An energy chain hangs beside a robot's deck and feeds a lift. Its fixed end needs a holder that stands on the deck and carries the chain's end piece from above.

Datum: the deck's top face, and the chain's flank that faces the deck.
- Chain end piece: flat top 125 mm above the deck, with two M5 threads 19 and 44 mm in from the flank. The top begins 4 mm in from the flank.
- Deck: 6 mm aluminium, may be tapped. Its edge is 9 mm back from the chain's flank, and nothing stands on it for 140 mm behind.
- The chain hangs down past the deck's edge, and nothing may reach in under its end piece.
- Load: chain and leads weigh up to 50 N; allow 100 N for jolts, at 28 mm in from the flank.
- In plain sight, indoors. 20 a year.

The holder has to step up 125 mm and reach over the chain, which is a Z-shaped strip. I laser cut it from 3 mm 5052-H32 and make two square bends with a 3 mm inner radius. It is painted black.

The strip is 38 mm wide. The upper lip is 58 mm long and lies on the end piece, with two 5.5 mm holes over its threads. The upright runs along the chain's flank, so nothing gets under the end piece.

The foot runs 81 mm back over the deck. Its two M6 screws sit 43 and 68 mm behind the flank, where a key has room beside the upright.

The deck's edge is the fulcrum: 100 N x (28 + 9) mm = 3.7 Nm. A 38 x 3 mm section has a modulus of 57 mm³, so the stress is 65 MPa, about a third of this alloy's yield.

The model, in CadQuery:

```python
"""Black chain holder. Carries the chain's fixed end on the deck.
Heights are from the ground, with the deck's top at z = 756. The chain's flank lies at y = 0, and +y leads over the chain."""

import cadquery as cq

CLEAR = {3: 3.4, 4: 4.5, 5: 5.5, 6: 6.6, 8: 9, 10: 11, 12: 13.5}
DECK_Z = 750
DECK_T = 6
CHAIN_TOP = 881
HOLDER_T = 3
HOLDER_W = 38
HOLDER_FOOT = 81
HOLDER_REACH = 58

CHAIN_BOLTS = [(0, y) for y in (19, 44)]
HOLDER_BOLTS = [(0, -y) for y in (43, 68)]

foot = DECK_Z + DECK_T
inner = HOLDER_T  # bend radii
outer = inner + HOLDER_T

# Sheet with two square bends, drawn from the side
holder = (
    cq.Workplane("YZ")
    .moveTo(-HOLDER_FOOT, foot)
    .lineTo(-outer, foot)
    .tangentArcPoint((outer, outer))
    .lineTo(0, CHAIN_TOP - inner)
    .tangentArcPoint((inner, inner))
    .lineTo(HOLDER_REACH, CHAIN_TOP)
    .lineTo(HOLDER_REACH, CHAIN_TOP + HOLDER_T)
    .lineTo(inner, CHAIN_TOP + HOLDER_T)
    .tangentArcPoint((-outer, -outer))
    .lineTo(-HOLDER_T, foot + outer)
    .tangentArcPoint((-inner, -inner))
    .lineTo(-HOLDER_FOOT, foot + HOLDER_T)
    .close()
    .extrude(HOLDER_W / 2, both=True)
)

# Bolt holes in the foot and over the chain
holder = (
    holder.copyWorkplane(cq.Workplane("XY", origin=(0, 0, foot + HOLDER_T)))
    .pushPoints(HOLDER_BOLTS)
    .hole(CLEAR[6], HOLDER_T)
    .copyWorkplane(cq.Workplane("XY", origin=(0, 0, CHAIN_TOP + HOLDER_T)))
    .pushPoints(CHAIN_BOLTS)
    .hole(CLEAR[5], HOLDER_T)
)

result = holder
```
